Hand grip for lifting a robot, one at each corner.

- Four people lift up to 90 kg. With a factor of two for jerks, each grip takes 440 N across its axis, at the middle of a gloved hand.
- Datum: the outer face of the flat handle arm on which the grip stands; the grip's axis is square to it.
- One M8 × 25 screw comes through the 8 mm thick arm on that axis and is the only fixing.
- Room: 107 mm outward from the datum, set by the robot's width limit.
- Wet, muddy gloves; the hand must not slide off the free end.
- 160 a year.

The grip is a cantilever on one screw, so it is strongest at its foot. I turn it from 35 mm bar of 6061, down to 24 mm in diameter and 102 mm long. The foot is tapped M8 and the hole is 22 mm deep, which takes the 17 mm of screw that come through the arm.

With the hand 51 mm out, the foot sees 440 × 51 = 22 Nm. On a 24 mm bar with an 8 mm hole that is about 17 MPa.

Farther out the bending falls away, so the last 60 mm are bored to 16 mm. This saves about 30 g and leaves a 4 mm wall. At the free end the bar flares to a 34 mm collar that stops a wet glove. The plain part before the flare is 88 mm long, enough for a hand. Both ends are chamfered, and the lathe does everything in two chuckings.

The part in FreeCAD (millimetres):

```python
"""Grip."""

import FreeCAD as App
import Part
from FreeCAD import Vector

GRIP_L = 102


def holes(d, z0, z1):
    return Part.makeCylinder(d / 2, abs(z1 - z0), Vector(0, 0, min(z0, z1)))


def turned(*profile):
    """A revolve about z through (diameter, z) corners; a third number chamfers that corner."""
    spots, points = [Vector(p[0] / 2, 0, p[1]) for p in profile], []
    for k, (p, spot) in enumerate(zip(profile, spots)):
        if len(p) > 2:
            for other in (spots[k - 1], spots[(k + 1) % len(spots)]):
                points.append(spot + (other - spot).normalize() * p[2])
        else:
            points.append(spot)
    face = Part.Face(Part.makePolygon(points + points[:1]))
    return face.revolve(Vector(0, 0, 0), Vector(0, 0, 1), 360)


grip = turned((0, 0), (24, 0, 1), (24, GRIP_L - 14), (34, GRIP_L - 9), (34, GRIP_L, 2), (0, GRIP_L))
grip = grip.cut(holes(8, 0, 22))
grip = grip.cut(holes(16, GRIP_L - 60, GRIP_L))

result = grip
Part.show(result)
```
